This is the face that a probe head turns to the wafer. It guides 352 wire tips onto their pads. Heights are from its lower face, which lies on a 0.25 mm plate.

- Wires: 0.053 mm, four square borders centred at (±3.3, ±3.3), 22 per side at 0.25 mm pitch, opposite rows 6 mm apart; threaded from below, up to 0.1 mm off.
- New tips end at 1.4 mm. They may wear by 0.45 and be pushed in by 0.2, and the wafer must still not touch the plate.
- Friction load: up to 8 N.
- M2 screws at radius 16.8, 14.5° and every 90°, heads 3.8 x 0.35 mm, which must not stand proud.
- Dowels of 2.5 mm at radius 16.2 on the axes, up to 0.55 high; they centre the plate while it grows with heat, to 180 °C.
- M1.6 cap screws, heads 3.0 mm, are fitted through it at radius 17.4, 30° and every 90°.
- The prober's camera needs four targets.
- Radius 20 at most. 300 a year.

Wear and travel leave 1.4 - 0.45 - 0.2 = 0.75 mm for the plate, so it is 0.7 mm thick and the wafer clears it by 0.05 mm at worst. That thickness is needed at the screws: seats 0.4 mm deep put their heads 0.05 mm below the face and leave 0.3 mm of ceramic under them.

Holes of 0.08 mm through 0.7 mm would be nearly nine diameters deep. A 16 mm square pocket from behind thins the plate to 0.25 mm where the wires pass. Each hole has a 0.22 mm lead-in on that side for the point.

Silicon nitride grows almost like the wafer and insulates the wires. The plate is diamond-ground from a fired blank, lapped and drilled. Dowel slots of 2.53 by 3.2 mm point at the centre. Two openings of 3.6 mm and two notches 4.2 mm wide, open to the rim, pass the cap screws. Four engraved crosses at (±12.9, ±12.9) serve the camera. The outer edge is chamfered by 0.25 mm.

The model, in CadQuery:

```python
"""Tip guide."""

import math
import cadquery as cq

RIM_R, FLAT, FAR_FLAT, CLEAR = 20, 15.7, 19.5, 21
SCALLOP = [(-CLEAR, -FLAT, 0), (-7.4, -FLAT, 1), (-5.6, -14.4, 2)]
NEAR_LOBE = [(-2.7, -17.3, 1.6), (-2.7, -CLEAR, 0), (FLAT, -CLEAR, 0)]
RIGHT_LOBE = [(FLAT, -4, 1.6), (17.6, -3.2, 2), (CLEAR, 0.2, 0)]
FAR_LOBE = [(CLEAR, FLAT, 0), (4.3, FLAT, 1.6), (0.5, FAR_FLAT, 2)]
LEFT_LOBE = [(-FLAT, FAR_FLAT, 0), *[(-x, -y, r) for x, y, r in RIGHT_LOBE]]
NEAR_LOBE_R, FLAT_BLEND_R = 1.5, 2
INDEX_R, INDEX_DEPTH, INDEX_ANGLE = 2.4, 0.5, 129.5  # groove that shows which way round the head goes
RELIEF = [(18.8, -3, 0), (CLEAR, -3, 0), (CLEAR, 4, 0), (18.8, 1.4, 1)]  # a recess in the rim at each end of the x axis
EDGE_CHAMFER, MOUTH_CHAMFER = 0.25, 0.1
TIP_GUIDE_T = 0.7
GUIDE_WEB = 0.25  # thickness left where the wires pass
SCREW_R, SCREW_ANGLE = 16.8, 14.5
SCREW_CLEAR = 2.2
SCREW_SEAT_D = 4
PLATE_SEAT_DEPTH = 0.4
DOWEL_R = 16.2
DOWEL_D = 2.5
SLOT_W, SLOT_L = DOWEL_D + 0.03, 3.2  # radial slots: the plates grow with heat about the middle of the array
MOUNT_R, MOUNT_ANGLE = 17.4, 30
MOUNT_ACCESS_D = 3.6
MOUNT_NOTCH_W = 4.2
CHIP, CHIP_PITCH = 6, 6.6
ROW_COUNT, BEAM_PITCH = 22, 0.25
GUIDE_HOLE_D, LEAD_IN_D = 0.08, 0.22
WINDOW, WINDOW_R = 16, 2  # the pocket from behind
CROSS_AT, CROSS_L, CROSS_W, CROSS_DEPTH = 12.9, 1.2, 0.2, 0.1  # targets for the prober's camera


def polar(r, angle):
    return r * math.cos(math.radians(angle)), r * math.sin(math.radians(angle))


def four(r, angle):
    return [polar(r, angle + 90 * k) for k in range(4)]


SCREWS = four(SCREW_R, SCREW_ANGLE)
MOUNTS = four(MOUNT_R, MOUNT_ANGLE)
ROW = [(k - (ROW_COUNT - 1) / 2) * BEAM_PITCH for k in range(ROW_COUNT)]
BORDER = [p for s in ROW for edge in (-CHIP / 2, CHIP / 2) for p in ((s, edge), (edge, s))]
BEAMS = [(x + i * CHIP_PITCH / 2, y + j * CHIP_PITCH / 2) for i in (-1, 1) for j in (-1, 1) for x, y in BORDER]


def upright_at(x, y):
    return cq.selectors.NearestToPointSelector((x, y, TIP_GUIDE_T / 2))


def rounded(corners):
    shape = cq.Workplane().polyline([(x, y) for x, y, _ in corners]).close().extrude(TIP_GUIDE_T)
    for x, y, r in corners:
        if r:
            shape = shape.edges(upright_at(x, y)).fillet(r)
    return shape


def is_flat_end(edge):
    c = edge.Center()
    return math.isclose(max(abs(c.x), abs(c.y)), FLAT, abs_tol=1e-4) and math.isclose(
        math.hypot(c.x, c.y), RIM_R, abs_tol=1e-4
    )


def disc_within(corners):
    index = cq.Workplane().moveTo(*polar(RIM_R + INDEX_R - INDEX_DEPTH, INDEX_ANGLE)).circle(INDEX_R).extrude(TIP_GUIDE_T)
    return (
        cq.Workplane()
        .circle(RIM_R)
        .extrude(TIP_GUIDE_T)
        .intersect(rounded(corners))
        .edges("|Z")
        .filter(is_flat_end)
        .fillet(FLAT_BLEND_R)
        .cut(index)
    )


def outline():
    shape = disc_within(SCALLOP + NEAR_LOBE + RIGHT_LOBE + FAR_LOBE + LEFT_LOBE)
    return shape.edges(upright_at(NEAR_LOBE[0][0], -RIM_R)).fillet(NEAR_LOBE_R)


def relieved_outline():
    relief = rounded(RELIEF)
    return outline().cut(relief).cut(relief.rotate((0, 0, 0), (0, 0, 1), 180))


def fixing_holes(mount_d):
    """The slots for the dowels and the holes for both kinds of screw."""
    return (
        cq.Workplane()
        .polarArray(DOWEL_R, 0, 360, 4)
        .slot2D(SLOT_L, SLOT_W)
        .extrude(TIP_GUIDE_T)
        .pushPoints(SCREWS)
        .circle(SCREW_CLEAR / 2)
        .extrude(TIP_GUIDE_T)
        .pushPoints(MOUNTS)
        .circle(mount_d / 2)
        .extrude(TIP_GUIDE_T)
    )


def beam_holes(z):
    """What is drilled out of a web whose tester side lies at z: each hole has a lead-in for the point."""
    r = GUIDE_HOLE_D / 2
    hole = (
        cq.Workplane("XZ")
        .polyline([(0, 0), (LEAD_IN_D / 2, 0), (r, LEAD_IN_D / 2 - r), (r, GUIDE_WEB), (0, GUIDE_WEB)])
        .close()
        .revolve(360, (0, 0, 0), (0, 1, 0))
        .val()
    )
    return cq.Compound.makeCompound([hole.moved(cq.Location((x, y, z))) for x, y in BEAMS])


drilled = True

notches = (
    cq.Workplane()
    .polarArray(RIM_R, MOUNT_ANGLE, 360, 2)
    .slot2D(2 * (RIM_R - MOUNT_R) + MOUNT_NOTCH_W, MOUNT_NOTCH_W)
    .extrude(TIP_GUIDE_T)
)
plate = relieved_outline().cut(notches).faces(">Z").edges().chamfer(EDGE_CHAMFER)

plate = plate.cut(fixing_holes(MOUNT_ACCESS_D))
mouths = plate.faces(">Z").val().innerWires()
plate = plate.newObject(mouths).edges().chamfer(MOUTH_CHAMFER)

plate = (
    plate.faces(">Z")
    .workplane(origin=(0, 0, 0))
    .pushPoints(SCREWS)
    .circle(SCREW_SEAT_D / 2)
    .cutBlind(-PLATE_SEAT_DEPTH)
    .rarray(2 * CROSS_AT, 2 * CROSS_AT, 2, 2)
    .slot2D(CROSS_L, CROSS_W)
    .cutBlind(-CROSS_DEPTH)
    .rarray(2 * CROSS_AT, 2 * CROSS_AT, 2, 2)
    .slot2D(CROSS_L, CROSS_W, 90)
    .cutBlind(-CROSS_DEPTH)
)

# thinned from behind where the tips slide
window = (
    cq.Workplane()
    .box(WINDOW, WINDOW, TIP_GUIDE_T - GUIDE_WEB, centered=(True, True, False))
    .edges("|Z")
    .fillet(WINDOW_R)
)
plate = plate.cut(window)
if drilled:
    plate = plate.cut(beam_holes(TIP_GUIDE_T - GUIDE_WEB))

result = plate
```
